A furnace's hoist stands on a welded mast, whose foot is bolted to the 6 mm top plate of a control column. Measure x from the lift screw's axis toward the furnace. The column ends at x -27; beyond it, at the same height, lies the roof of the hot chamber, which may rise 0.4 mm and must never be touched. The mast's 10 mm back plate stands on the foot at x -50 to -40, 136 mm wide, and two gussets, 136 mm apart, run along the foot's sides to x 25.

M8 bolts sit at x -112 and -72, y ±45, in 10 mm holes in the column's plate. Three cable sockets with 20 mm hexagons rise from the column at (-76, ±14) and (-104, 0). The hoist weighs 30 kg, and a jam puts 340 N on a rod at x 178. The mast comes off for transport. Sixty a year.

The jam governs. About x -30, where the foot's bearing on the column ends, it makes 340 x 0.208 = 71 N·m. The bolt rows are 42 and 82 mm from that edge, so each rear bolt takes about 340 N, little for M8.

The foot is a 10 mm plate of 304, 155 x 136 mm, laser cut. That is thick enough to weld the back plate and gussets to.

From x -30 to 25 the underside is milled away by 1.5 mm. The toe can then tie the two gussets together while it stays clear of a roof that rises 0.4 mm. The cut starts 3 mm short of the column's edge, because the play at the bolts lets the mast sit up to 2 mm nearer the furnace: with a cut from x -27, a strip of full thickness would then lie on the roof, which lifts it as it warms. The gussets would do the same, so their designer is asked to cut their undersides back by the same 1.5 mm from x -30, in a step and not a slope. The mast then bears on the column alone.

A 58 mm square window with 8 mm corners surrounds the three sockets with about 3 mm to spare, so the mast lifts off over them. The bolt holes are 10 mm, like the column's, which gives 1 mm each way in either plate, 2 mm in all, for centring the rod.

CAD program (build123d, mm):

```python
"""Mast foot."""

from build123d import *

SHELL_W = 205
WIDE = {3: 4, 4: 5.5, 5: 6.5, 6: 8, 8: 10}  # across bends and welds
Z = Vector(0, 0, 1)
BOTH = (-1, 1)
MAST_X = -178
MAST_Y = 68
FOOT_T = 10
FOOT_X = (-130, 25)
TOE_X, TOE_GAP = -SHELL_W - MAST_X - 3, 1.5  # 3 short of the column's edge, as the bolts' play lets the mast sit 2 nearer the furnace; the toe's gap over the chamber's roof
FOOT_BOLTS = [(x, s * 45) for x in (-112, -72) for s in BOTH]  # with the mast off for transport, the holes in the column's plate take eye bolts
UPWARD = (Align.CENTER, Align.CENTER, Align.MIN)
CUT = Mode.SUBTRACT


def block(x0, x1, y0, y1, z0, z1, mode=Mode.ADD):
    with Locations(((x0 + x1) / 2, (y0 + y1) / 2, (z0 + z1) / 2)):
        Box(abs(x1 - x0), abs(y1 - y0), abs(z1 - z0), mode=mode)


def slab(w, h, z0, z1, r=0, at=((0, 0),), mode=Mode.ADD):
    """Rectangles with corners of radius r, from z0 to z1."""
    with BuildSketch(Plane.XY.offset(z0)) as outline:
        with Locations(*at):
            RectangleRounded(w, h, r) if r else Rectangle(w, h)
    extrude(outline.sketch, z1 - z0, mode=mode)


def rods(starts, way, d, length, mode=Mode.ADD):
    with Locations(*[Plane(start, z_dir=way) for start in starts]):
        Cylinder(d / 2, length, align=UPWARD, mode=mode)


def disc(d, z0, z1, at=((0, 0),), mode=Mode.ADD):
    rods([(x, y, z0) for x, y in at], Z, d, z1 - z0, mode)


def bore(d, z0, z1, at=((0, 0),)):
    disc(d, z0, z1, at, CUT)


with BuildPart() as p:
    block(*FOOT_X, -MAST_Y, MAST_Y, 0, FOOT_T)
    bore(WIDE[8], 0, FOOT_T, FOOT_BOLTS)
    slab(58, 58, 0, FOOT_T, 8, [(-90, 0)], CUT)  # round the sockets
    block(TOE_X, FOOT_X[1], -MAST_Y, MAST_Y, 0, TOE_GAP, CUT)

result = p.part
```
